- Keeps two pins of a prosthetic little finger at their distance, so that the finger's plastic body needn't.
- Both pins are 3 mm, parallel, 30.5 mm apart: the knuckle's axle and the middle joint's pin.
- A link beside it pulls the joint toward the knuckle. At the 2.5 N m that the knuckle's drive must hold, with the finger curled, this part is squeezed with about 400 N.
- Room between that link and the finger's side wall: 1.15 mm.
- The finger turns 90° on the axle, thousands of times a month, and gets wet.
- One per hand, 200 a year.

A thin strut in compression fails by buckling before it yields, so I check that first. At 1 mm thick, which the gap allows, and 5.2 mm wide, it buckles at about π² x 190,000 x 0.433 / 30.5² = 870 N. That is twice the load. At 0.7 mm it would buckle near 300 N.

Plain stress is low: 400 / 5.2 = 77 MPa in the strip and 133 MPa where a pin bears on its eye. Stainless 301 spring strip resists wear in the eyes and needs no coating.

The outline is two round ends of 2.6 mm radius joined by straight sides. This leaves 1.1 mm of metal round each eye. It is laser-cut from flat strip, and both eyes are reamed to 3.02 mm in a jig, so that their distance and fit don't depend on the laser's edge.

The model, in FreeCAD:

```python
"""Short strap."""

import FreeCAD as App
import Part
from FreeCAD import Vector

FIRST = {"long": 38, "short": 30.5}
JOINT_PIN, EYE_PLAY = 3, 0.02
AXLE_D = 3
LINK_T = 1
STRAP_R = 2.6


def eye(at, d):
    return Part.makeCylinder((d + EYE_PLAY) / 2, LINK_T + 2, Vector(*at, -1))


def strap_outline(size):
    length, r = FIRST[size], STRAP_R
    p, q, s, t = Vector(0, r, 0), Vector(0, -r, 0), Vector(length, -r, 0), Vector(length, r, 0)
    edges = [
        Part.Arc(p, Vector(-r, 0, 0), q).toShape(),
        Part.LineSegment(q, s).toShape(),
        Part.Arc(s, Vector(length + r, 0, 0), t).toShape(),
        Part.LineSegment(t, p).toShape(),
    ]
    return Part.Face(Part.Wire(edges))


def strap_eyes(size):
    return [eye((0, 0), AXLE_D), eye((FIRST[size], 0), JOINT_PIN)]


def make_strap(size):
    """Lies beside the link and takes its reaction from the joint's pin to the axle, so that the nylon segment bears none of it."""
    strap = strap_outline(size).extrude(Vector(0, 0, LINK_T))
    for hole in strap_eyes(size):
        strap = strap.cut(hole)
    return strap


result = make_strap("short")
Part.show(result)
```
